- Post at the front of a field robot that holds an electronic compass high above motors and steel.
- Datum: the deck. The post stands on it, and an angle bracket holds its foot.
- The compass's underside must be at least 700 mm up. It lies on a 20 mm thick platform, bracketed to the post's top at front and rear.
- Two cross beams are bracketed to its front, with their tops at 165 and 529 mm. Users want to shift them later.
- The front beam of the steel rack, a 25 mm square tube, touches the post's front from 207 to 232 mm up. A 1.5 mm annealed steel wire lashes the two together.
- All brackets are 30 mm wide and take M8 screws.
- A 4 mm lead comes down from the compass and should be protected.
- Load: a branch pulling 100 N at the top.
- Must not be magnetic. Rain and sun. 30 a year.

Beams that can be shifted call for continuous slots rather than drilled holes. Standard 40 x 40 mm slotted profile in aluminium 6063-T6 has one in each face, takes M8 T-nuts, and isn't magnetic. The 40 mm faces give the 30 mm brackets a full seat. A steel tube would be cheaper, but it would disturb the compass and need new holes for every change.

The only cut dimension is the length, 776 mm. With the platform, the compass lies 796 mm above the deck.

Held at the foot alone, the post sees 100 N x 776 mm = 78 N m. Its section modulus is about 5,800 mm³, so the stress is 13 MPa and the top moves about 2 mm. The cross beams stiffen it further.

The foot's bracket can't hold that moment by itself, though. Fore and aft the post tips over its edge, 20 mm from the bracket's screw: 78 N m / 20 mm = 3.9 kN, and one M8 screw in a slot holds about 2 kN by friction. So the lashing to the rack must stay on. It sits 220 mm up, where a rearward pull of 100 N at the top puts 100 N x 776 / 220 = 350 N on the wire. That is 100 MPa in its two strands, which annealed wire bears, and leaves 250 N of side load for the foot.

The rear slot takes the 4 mm lead, out of reach of branches. The post is sawn square at both ends. Bare aluminium stands rain and sun.

The model, in FreeCAD:

```python
"""Mast."""

import FreeCAD as App
import Part
from FreeCAD import Vector

SIDES = (1, -1)  # left, right
DECK_Z = 340
SLOT = 8.2
CHANNELS = {40: (4, 10.2, 8, 5.7, 12.5), 30: (2.2, 8.25, 4.8, 4, 9)}  # lip, half width, depth to the taper, half floor, depth
CORE_D = 6.8
POST_W = 40
MAST_TOP = 1116
UP = Vector(0, 0, 1)


def outline(corners):
    """A polygon through (x, y)."""
    points = [Vector(x, y, 0) for x, y in corners]
    return Part.Face(Part.makePolygon(points + points[:1]))


def t_slot(series):
    """Opens at y = 0 and runs to -y."""
    lip, half, taper, floor, depth = CHANNELS[series]
    side = [(SLOT / 2, 1), (SLOT / 2, -lip), (half, -lip), (half, -taper), (floor, -depth)]
    return outline([(-x, y) for x, y in side] + side[::-1])


def profile(series, length):
    """A length of slotted profile, standing on z = 0."""
    half = series / 2
    corner = 0.39 * series
    body = Part.makeBox(series, series, length, Vector(-half, -half, 0))
    uprights = [e for e in body.Edges if abs(e.CenterOfMass.z - length / 2) < 1e-6]
    body = body.makeFillet(2, uprights)

    slot = t_slot(series).extrude(UP * length).translated(Vector(0, half, 0))
    cuts = [slot.rotated(Vector(0, 0, 0), UP, angle) for angle in (0, 90, 180, 270)]
    cuts.append(Part.makeCylinder(CORE_D / 2, length))
    for x in SIDES:
        for y in SIDES:
            cuts.append(Part.makeCylinder(0.06 * series, length, Vector(x * corner, y * corner, 0)))
    return body.cut(cuts)


length = MAST_TOP - DECK_Z

result = profile(POST_W, length)
Part.show(result)
```
